Inside an incubator's chamber, this part leads air from a fan near the top down the back wall to a water pan 35 mm high, and must lift off without tools. From the floor, centreline and back wall, it hangs on four posts at ±140 mm, 155 and 495 mm high, whose 10 mm heads and 6 mm necks put its front 30 mm from the wall; the fan's axis is 570 mm up, its wheel is 105 mm across, and its nut reaches 24 mm from the wall, a thermal cut-out's stem below it 26 mm. The ceiling is at 665 mm, a port plug comes within 175 mm of the centreline, four shelves on ribs 50 mm apart stop against the front, the top one with a solid rear edge from 555 to 569 mm up, and a pan cover hangs from two 5 mm pins at the sides, 67 mm up and 15 mm from the wall; 2,000 a year face humid air, ethanol and 180 °C.

The chamber's back wall serves as the fourth side of this duct, so one folded sheet is enough and both surfaces can be wiped once it is off. It is 1 mm stainless 304, turret punched, folded and electropolished.

The front is 340 mm wide, which leaves 5 mm to the port plug. Flanges 30 mm deep at the sides and top bear on the back wall and leave nearly 5 mm in front of the fan's nut and 3 mm in front of the cut-out's stem. The bottom is open, 57 mm above the floor, so air leaves 22 mm above the pan's rim.

Air enters through 49 holes of 8 mm, about 2,460 mm² in all. The top shelf's rear edge covers about 530 mm² of that and leaves 1,930 mm²; 37 holes 12 mm apart would keep only 1,400 mm². At 10 mm apart, the 2 mm of metal between holes is twice the sheet's thickness, enough for punching. The holes lie within 88 mm around the fan's axis, inside the wheel's diameter, and keep fingers off the blades.

Four keyholes have 12 mm entries for the post heads and 7.4 mm slots for the necks. Lifting the duct 9 mm frees it, and 27 mm is clear above. Each side flange has a 5 mm hole for a cover pin.

CAD program (build123d, mm):

```python
"""Duct.

Heights in the constants start 165 mm below the chamber's floor, and y runs back to its rear wall at ROOM_D.
The solid itself lies on its front, z = 0, with its top towards +Y and its flanges towards +Z.
"""

from math import hypot
from build123d import *

FRONT = Rot(90, 0, 0)
RIGHT, BACK, LEFT = (Rot(0, 0, turn) * FRONT for turn in (90, 180, -90))
PAIR = (-1, 1)
CUT = Mode.SUBTRACT
T = 1
ROOM_D = 523
DUCT_W, DUCT_DEEP, DUCT_Z0, DUCT_Z1, DUCT_LIFT = 340, 30, 222, 803, 9
DUCT_Y = ROOM_D - DUCT_DEEP
LID_PIN_Y = 508
LID_PIN_Z = 232
POST_D = 10
POST_NECK = 6
KEYHOLE = 7.4
FAN = (0, 735)
POSTS = [(s * 140, z) for z in (320, 660) for s in PAIR]


def behind(spots, y):
    return [Pos(x, y, z) * BACK for x, z in spots]


DUCT_AT = Pos(0, DUCT_Y, (DUCT_Z0 + DUCT_Z1) / 2) * BACK
LID_PINS = [Pos(s * (DUCT_W / 2 - T), LID_PIN_Y, LID_PIN_Z) * (RIGHT if s > 0 else LEFT) for s in PAIR]


def folded(path, t, y0, y1, r=None):
    """A bent strip from y0 to y1. Its metal lies left of the (x, z) path; r is the inside radius."""
    r, points = r or t, [Vector(p) for p in path]
    ways = [(b - a).normalized() for a, b in zip(points, points[1:])]
    lefts = [Vector(-w.Y, w.X) for w in ways]
    others = [p + (a + b) * t / (1 + a.dot(b)) for p, a, b in zip(points, lefts[:1] + lefts, lefts + lefts[-1:])]
    turns = [a.cross(b).Z > 0 for a, b in zip(ways, ways[1:])]
    with BuildPart() as strip:
        with BuildSketch(Plane.XZ.offset(-y1)) as section:
            Polygon(*others[::-1], *points, align=None)
            for corner, other, left in zip(points[1:], others[1:], turns):
                fillet(section.vertices().sort_by_distance(corner)[0], r + t * left)
                fillet(section.vertices().sort_by_distance(other)[0], r + t * (not left))
        extrude(amount=y1 - y0)
    return strip.part


def tray(w, h, t, left=0, right=0, bottom=0, top=0, lip=0):
    """A sheet of w x h outside, with flanges of these heights; lip turns the left and right ones in."""
    def path(size, a, b, lip):
        return ([(lip - size / 2, a)] * bool(lip) + [(-size / 2, a)] * bool(a) + [(-size / 2, 0), (size / 2, 0)]
                + [(size / 2, b)] * bool(b) + [(size / 2 - lip, b)] * bool(lip))
    with BuildPart() as sheet:
        add(folded(path(w, left, right, lip), t, 2 * t * bool(bottom) - h / 2, h / 2 - 2 * t * bool(top)))
        if bottom or top:
            add(folded(path(h, bottom, top, 0), t, 2 * t * bool(right) - w / 2, w / 2 - 2 * t * bool(left)), rotation=(0, 0, 90))
    return sheet.part


def on(at, places):
    """Places of the product, as the piece that stands at `at` has them."""
    return Locations(*[at.inverse() * p for p in places])


def holes(at, places, d, reach=6):
    with on(at, places):
        Cylinder(d / 2, 2 * reach, mode=CUT)


def windows(at, places, w, h, reach=6):
    with on(at, places):
        Box(w, h, 2 * reach, mode=CUT)


# Set close, so that enough holes stay open beside the top shelf's rear edge
inlet = [(FAN[0] + 10 * i, FAN[1] + 10 * k) for i in range(-4, 5) for k in range(-4, 5) if hypot(i, k) < 4.1]
with BuildPart() as duct:
    add(tray(DUCT_W, DUCT_Z1 - DUCT_Z0, T, DUCT_DEEP, DUCT_DEEP, 0, DUCT_DEEP))
    holes(DUCT_AT, behind(inlet, DUCT_Y), 8)
    keyholes = [p * Pos(0, (POST_NECK - KEYHOLE) / 2) for p in behind(POSTS, DUCT_Y)]
    holes(DUCT_AT, keyholes, KEYHOLE)
    windows(DUCT_AT, [p * Pos(0, -DUCT_LIFT / 2) for p in keyholes], KEYHOLE, DUCT_LIFT)
    holes(DUCT_AT, [p * Pos(0, -DUCT_LIFT) for p in behind(POSTS, DUCT_Y)], POST_D + 2)
    holes(DUCT_AT, LID_PINS, 5)

result = duct.part
```
